A satellite receiver has to sit on a narrow spar of a drone, with a clear view of the sky. Design what holds it; a dealer should be able to swap the module without tools.

Datum: top of the spar, under the module's centre, mm. The spar runs along x, is 3 thick and 8 wide at x = 0, and widens both ways along arcs of 56 radius. At x = −12 an M3 post stands under it, with a hole through the spar. From x = +6 outward another holder, 3.5 high, covers the spar.

Module: board 14 (x) × 18.4 (y) × 2, with a patch antenna 3 high on top. It weighs 4 g, so 0.2 N at 4.5 g. Its lead leaves the −x edge at y = +6 and ends in a small plug, 5 × 3. Rotors draw air down past both sides of the spar. Quantity: 300 a year.

Swapping without tools asks for a snap fit, and 300 a year asks for no mould, so the cradle is powder printed in PA12.

An open-topped tray holds the board 5 mm above the spar, with 0.4 mm of play. Its rim ends at 10 mm, level with the patch, so the sky stays clear. The floor's underside is at 3.8 mm and passes over the neighbouring holder with 0.3 mm to spare; the foot below stops at x = 5.7.

In each end wall a finger, 11 mm long and 1.2 mm thick, carries a barb that reaches 0.4 mm over the board. Going in, it bends by about 3 × 1.2 × 0.4 / (2 × 10²) = 0.7%, which PA12 stands. The fingers point opposite ways, so the barbs hold the board across a diagonal.

The barbs are square underneath and the patch is level with the rim, so with fingers flush in plain walls the module would snap in by hand but not come out without a tool. Each finger therefore has a tab at its tip that stands 3 mm out from the wall, to pull it back by. With the board's play on its side, a barb lets go after 0.6 mm; at 1700 MPa and 0.32 mm⁴ that takes 3 × 1700 × 0.32 × 0.6 / 10³ = 1 N, and bends the finger by 1.1%. The walls at −x and +x come down to 7 mm, the top of the board, over their middle 12 mm, so that the patch can be pinched and lifted, one end after the other.

One M3 screw through a 3 mm ear fixes the cradle. Two lips, 2.5 mm deep, hug the spar and stop it turning. A gap 5.6 mm wide in the −x wall passes the plug. It is open at the top, so the lead lifts out with the module; closed, it would run into the notch beside it and leave a 2.8 mm stub hanging over the lead.

The part in build123d (millimetres):

```python
"""GPS cradle."""

from build123d import *

M3_PRINTED = 3.5
PRINT_GAP = 0.4  # across a seat in a printed holder
MOTOR_XY = 60
OPENING_R = 56
SPAR_SCREW_X = 48
GPS_X = 60
GPS_BOARD = (14, 18.4, 2)
CRADLE_WALL, CRADLE_FLOOR_Z, CRADLE_H = 1.4, 5, 10
CRADLE_EAR_R, CRADLE_EAR_T = 3.8, 3
CRADLE_LIP = (8, 1.3, 2.5)
CRADLE_FINGER = (11, 2.2, 0.6)  # length, height, slit round it
CRADLE_BARB = (2, 0.4)  # length at the finger's tip, and reach over the board
CRADLE_TAB = 3  # how far a finger's tab stands out from its wall
CRADLE_GRIP = 12  # width of the notches through which the patch is pinched
GPS_LEAD_Y, GPS_PLUG_WAY = 6, 5.6  # passes a JST SH plug; open at the top
HOLDER_NOSE = (69.4, 3.4)
HOLDER_WALL = 1.2

width, length = GPS_BOARD[0] + 2 * CRADLE_WALL, GPS_BOARD[1] + 2 * CRADLE_WALL
spar_half = MOTOR_XY - OPENING_R + 0.3
foot_end = HOLDER_NOSE[0] - HOLDER_NOSE[1] - GPS_X - 0.3
(finger_l, finger_h, slit), (barb_l, barb_reach) = CRADLE_FINGER, CRADLE_BARB
wall_y, tip_y, board_top = (GPS_BOARD[1] + PRINT_GAP) / 2, GPS_BOARD[1] / 2 - barb_reach, CRADLE_FLOOR_Z + GPS_BOARD[2] + 0.1
with BuildPart() as cradle:
    with BuildSketch(Plane.XY.offset(CRADLE_FLOOR_Z - HOLDER_WALL)):
        RectangleRounded(width, length, 1)
    extrude(amount=CRADLE_H - CRADLE_FLOOR_Z + HOLDER_WALL)
    with BuildSketch():
        with Locations((-width / 2, 0)):
            Rectangle(foot_end + width / 2, 2 * (spar_half + CRADLE_LIP[1]), align=(Align.MIN, Align.CENTER))
    extrude(amount=CRADLE_FLOOR_Z - HOLDER_WALL)
    with BuildSketch():
        with GridLocations(0, 2 * spar_half + CRADLE_LIP[1], 1, 2):
            Rectangle(*CRADLE_LIP[:2])  # lips that hug the spar
    extrude(amount=-CRADLE_LIP[2])
    with BuildSketch():
        with Locations(((SPAR_SCREW_X - GPS_X) / 2, 0)):
            SlotCenterToCenter(GPS_X - SPAR_SCREW_X, 2 * CRADLE_EAR_R)
    extrude(amount=CRADLE_EAR_T)
    with Locations((0, 0, CRADLE_FLOOR_Z)):
        Box(GPS_BOARD[0] + PRINT_GAP, GPS_BOARD[1] + PRINT_GAP, CRADLE_H, align=(Align.CENTER, Align.CENTER, Align.MIN), mode=Mode.SUBTRACT)
    with Locations((-width / 2, GPS_LEAD_Y, CRADLE_FLOOR_Z)):
        Box(3 * CRADLE_WALL, GPS_PLUG_WAY, CRADLE_H, align=(Align.CENTER, Align.CENTER, Align.MIN), mode=Mode.SUBTRACT)
    with Locations((0, 0, CRADLE_FLOOR_Z + GPS_BOARD[2])):
        Box(2 * width, CRADLE_GRIP, CRADLE_H, align=(Align.CENTER, Align.CENTER, Align.MIN), mode=Mode.SUBTRACT)  # notches down to the board's top
    # A finger in each end wall snaps over the board; they point opposite ways, so that their barbs hold it across a diagonal
    root_x = GPS_BOARD[0] / 2
    for turn in (0, 180):
        with BuildSketch(Plane.XZ.rotated((0, 0, turn))):
            with Locations((root_x, CRADLE_FLOOR_Z + slit + finger_h / 2)):
                Rectangle(finger_l + slit, finger_h + 2 * slit, align=(Align.MAX, Align.CENTER))
                Rectangle(finger_l, finger_h, align=(Align.MAX, Align.CENTER), mode=Mode.SUBTRACT)
        extrude(amount=-length, mode=Mode.SUBTRACT)
        with BuildSketch(Plane.YZ.rotated((0, 0, turn)).offset(root_x - finger_l)):
            Polygon((tip_y, board_top), (wall_y, board_top), (wall_y, CRADLE_FLOOR_Z + slit + finger_h), (tip_y, board_top + 0.1), align=None)
            with Locations((length / 2, CRADLE_FLOOR_Z + slit)):
                Rectangle(CRADLE_TAB, finger_h, align=(Align.MIN, Align.MIN))  # tab to pull the finger back by
        extrude(amount=barb_l)
    with Locations((SPAR_SCREW_X - GPS_X, 0)):
        Hole(M3_PRINTED / 2)

result = cradle.part
```
